Spray from below must be kept off a trolley that carries a car wash's turning arm; this part covers the rear half of its underside and meets a front half at the plane through the arm's vertical spindle, and both must come off with the arm in place. From the spindle's axis the trolley's frame reaches 235 mm left, 140 mm right and 148 mm back, with M5 stand-offs that hang 17 mm from its underside, 110 mm back, at 205 mm left and 110 mm right. From that underside, beams start 125 mm up and 185 mm back, a bearing housing hangs 5 mm down, and the arm turns 65 mm down; the spindle is 35 mm thick at the cover and has a 70 mm flange below it. The cover sees detergent and temperature swings of 40 degrees, and 300 are needed a year.

The flange is wider than any close hole round the spindle, so the cover has to be split. Both halves are vacuum formed as one tub of ASA and then cut apart, which makes their edges match. The 3 mm wall is the average after forming: the tub has twice the area of its opening, so it takes 6 mm sheet. The 1 mm seam also drains the tub.

The tub is 430 mm wide and this half 200 mm deep at the rim, with 6 degrees of draft and 25 mm edges. Its floor lies 20 mm under the frame, which leaves 17 mm inside for the housing and screw heads. The sides rise 135 mm, to 10 mm below the beams, and reach 15 mm under them.

A half-round cut of 42 mm diameter leaves 3.5 mm round the spindle. The two screw holes are 6.6 mm for M5, because ASA grows about 1.1 mm over the 315 mm between them.

CAD program (CadQuery, mm):

```python
"""Rear trolley cover, drawn upside down: its rim lies on z = 0, the frame's underside is at z = 115 and the floor's outside at z = 135.
The spindle's axis is the z axis, left is -x and the back is -y."""

import math
import cadquery as cq

CLEAR = {3: 3.4, 4: 4.5, 5: 5.5, 6: 6.6, 8: 9, 10: 11, 12: 13.5, 14: 15.5, 16: 18, 20: 20.3}  # clearance holes
TUB_L = 430
TUB_W = 400
TUB_H = 135
TUB_X = -47
TUB_T = 3
TUB_EDGE = 25
TUB_DRAFT = 6
TUB_HOLE, TUB_SEAM = 42, 1  # it comes off in halves, past the spindle; their seam drains it
TUB_SCREWS = [(x, y) for x in (-205, 110) for y in (-110, 110)]


def tan(degrees):
    return math.tan(math.radians(degrees))


def shell_body(wall=0, below=0):
    """A drafted pan with rounded edges, or with wall the room in it."""
    side, top = wall / math.cos(math.radians(TUB_DRAFT)), TUB_H - wall
    low = side - below * tan(TUB_DRAFT)
    high = side + top * tan(TUB_DRAFT)
    return (
        cq.Workplane("XY", origin=(TUB_X, 0, -below))
        .rect(TUB_L - 2 * low, TUB_W - 2 * low)
        .workplane(offset=top + below)
        .rect(TUB_L - 2 * high, TUB_W - 2 * high)
        .loft(ruled=True)
        .edges()
        .filter(lambda e: e.Center().z > 1 - below)
        .fillet(TUB_EDGE - wall)
    )


side = -1

half = cq.Workplane("XY").box(2 * TUB_L, TUB_W, 3 * TUB_H).translate((TUB_X, side * (TUB_SEAM + TUB_W) / 2, 0))
spindle_hole = cq.Workplane("XY").circle(TUB_HOLE / 2).extrude(TUB_H + 1)
screw_holes = (
    cq.Workplane("XY")
    .pushPoints([(x, y) for x, y in TUB_SCREWS if y * side > 0])
    .circle(CLEAR[6] / 2)
    .extrude(TUB_H + 1)
)

cover = (
    shell_body()
    .cut(shell_body(TUB_T, below=1))
    .intersect(half)
    .cut(spindle_hole)
    .cut(screw_holes)
)

result = cover
```
